Closes the top of a robot's base on the right, catches drips and carries a cable chain and two sensors.

- Datum: front corner beside the slide's slot; x to the right, y to the rear. The base ends at x = 214, y = 602.
- M3 nuts in the base's flanges: (204; 57, 232, 407), (19 and 194; 11), (19 and 154; 592).
- M3 pillars: (8; 119, 164.5, 450, 495.5) for the sensors, (137 and 159; 515) for the chain. A plain rest stands at (8, 302).
- Leads come up at (8; 144, 475) and (148, 543), through bushes for 10 mm holes.
- A column, 26 x 66, passes through at (197, 456). Behind it stands a cable duct, 25 wide with 2 mm walls, from y = 489 to 569.
- A leaning hand, 100 N, may bend it 1 mm.
- It covers 220 V electrics, and is earthed through its screws in the base's flanges.
- 150 a year.

A flat panel with many holes suits laser cutting: steel sheet, powder coated against adhesive and cleaning. The coating would cut the deck off from earth, so the seats of the seven flange screws are masked, 7 mm across.

The widest span is 196 mm, from the pillars to the nuts in the side flange. Taking a strip 150 mm wide, 1.9 mm sheet bends 100 × 196³ / (48 × 205,000 × 86) = 0.9 mm under the hand, so it needs no folded ribs.

The column's opening leaves 0.5 mm on all four sides. Run out to the side edge, it would leave 4 mm open beside the column, and drips could run into the base there. The strip outside it is only 3.5 mm wide, but that is 1.8 times the sheet's thickness, enough for the laser, and it rests on the top edge of the base's side wall. The deck is lowered over the column before the column gets its cap. The cable opening behind is 23 mm wide. Its side and rear edges lie under the duct's 2 mm walls, where they can't cut a cable. Its front edge can't lie under the front wall, because at most 1.5 mm of sheet would be left between the two openings. It lies 6.5 mm behind that wall, which leaves 8 mm of sheet, and bare it could chafe a cable. So a push-on edge trim for 2 mm sheet covers it, 20 mm long to fit between the duct's side walls, 21 mm apart, with legs of 6 mm at most. The trim goes on before the duct, which must then come down from above: slid in from the side, it would catch the trim.

Screw holes are 3.6 mm, which gives the thirteen M3 screws some play between flanges and pillars.

The part in CadQuery (millimetres):

```python
"""Right deck. The brief's datum lies at x = 166, y = 48 here; z = 0 is the underside."""

import cadquery as cq

ORIGIN = (0, 0, 0)


def both(v):
    return (-v, v)


def grid(xs, ys, zs):
    """Every point that these coordinates make."""
    xs, ys, zs = ([v] if isinstance(v, (int, float)) else v for v in (xs, ys, zs))
    return [(x, y, z) for x in xs for y in ys for z in zs]


def shifted(points, x=0, y=0, z=0):
    return [(p[0] + x, p[1] + y, p[2] + z) for p in points]


SHEET = 1.52
DECK_T = 1.9
FLANGE_HOLE = 10
CLEAR = {3: 3.4, 4: 4.5, 5: 5.5, 6: 6.6, 8: 9, 10: 11}
BASE_HALF, BASE_D, FOOT_H = 380, 650, 10
POST_H = 88
BED_T = 12.5
SPACER_H = 16
FLOOR_Z = FOOT_H + SHEET
BED_TOP = FLOOR_Z + POST_H + BED_T
LEDGE_Z = BED_TOP + SPACER_H
DECK_Z = LEDGE_Z + DECK_T
DECK_FRONT = 48
DECK_SLOT = 62
DECK_BUSH = 10
DECK_SIDE_SCREWS = grid(both(BASE_HALF - FLANGE_HOLE), (105, 280, 455), 0)
DECK_FRONT_SCREWS = grid((-360, -141, -41, 85, 185, 360), 59, 0)
DECK_REAR_SCREWS = grid((-320, -141, -41, 85, 185, 320), BASE_D - FLANGE_HOLE, 0)
SWITCH_HOLE = -4
Y_X = (-91, 135)
SENSOR_X = 39
SENSOR_Y = (195, 526)
SENSOR_SWITCH = 21.5
SENSOR_SCREW = -28
SENSOR_LEAD = -3
Y_CHAIN = dict(radius=31.5, thick=12, wide=22, pitch=16, fixed=240, moving=40, bays=[(-9.5, 9.5)])
Y_CHAIN_AT, CHAIN_END = (147.5, 315, DECK_Z + 0.5), 16  # middle of the loop: out from the unit's axis, y, z
CHAIN_LUG = 13
CHAIN_DROP = 20
COLUMN_AT = (363, 504)
COLUMN = (26, 66, 166)
DUCT = (25, 80, 164.5)


def block(xs, ys, zs, r=0):
    """A box between limits; its upright edges have the radius r."""
    (x0, x1), (y0, y1), (z0, z1) = xs, ys, zs
    body = cq.Workplane("XY").box(x1 - x0, y1 - y0, z1 - z0, centered=False).translate((x0, y0, z0))
    return body.edges("|Z").fillet(r) if r else body


SIDES = tuple(zip((-1, 1), Y_X))
SENSOR_RAILS = grid([x + SENSOR_X for x in Y_X], SENSOR_Y, 0)
CHAIN_ANCHORS = [(x + side * (Y_CHAIN_AT[0] + Y_CHAIN["radius"]), Y_CHAIN_AT[1] + Y_CHAIN["fixed"], 0) for side, x in SIDES]
ANCHOR_SCREWS = [p for dx in both(CHAIN_LUG - 2) for p in shifted(CHAIN_ANCHORS, dx, CHAIN_END / 2)]
DECK_SPACERS = shifted(SENSOR_RAILS, y=SENSOR_SCREW) + shifted(SENSOR_RAILS, y=SENSOR_SWITCH + SWITCH_HOLE) + ANCHOR_SCREWS
SENSOR_DROPS, CHAIN_DROPS = shifted(SENSOR_RAILS, y=SENSOR_LEAD), shifted(CHAIN_ANCHORS, y=CHAIN_END + CHAIN_DROP)


def on_columns(points):
    return [p for x in both(COLUMN_AT[0]) for p in shifted(points, x, COLUMN_AT[1])]


DECK_EDGES = [-BASE_HALF, *[x + dx for x in Y_X for dx in both(DECK_SLOT / 2)], BASE_HALF]
DECKS = {"Left deck": DECK_EDGES[:2], "Middle deck": DECK_EDGES[2:4], "Right deck": DECK_EDGES[4:]}


def deck_panel(left, right):
    def own(points):
        return [p for p in points if left < p[0] < right]

    deck = (
        block((left, right), (DECK_FRONT, BASE_D), (0, DECK_T), 1)
        .pushPoints(own(DECK_SIDE_SCREWS + DECK_FRONT_SCREWS + DECK_REAR_SCREWS + DECK_SPACERS))
        .circle((CLEAR[3] + 0.2) / 2)
        .cutThruAll()
        .pushPoints(own(SENSOR_DROPS + CHAIN_DROPS))
        .circle(DECK_BUSH / 2)
        .cutThruAll()
    )
    for x, y, _ in own(on_columns([ORIGIN])):
        rear = y + COLUMN[1] / 2 + 0.5
        deck = deck.cut(block([x + v for v in both(COLUMN[0] / 2 + 0.5)], (2 * y - rear, rear), (0, DECK_T)))  # the strip outside it rests on the base's side wall
        deck = deck.cut(block((x - 11.5, x + 11.5), (rear + 8, rear + DUCT[1] - 1.5), (0, DECK_T), 1))  # cable way, its side and rear edges under the duct's walls, its front edge in a push-on trim
    return deck


result = deck_panel(*DECKS["Right deck"])
```
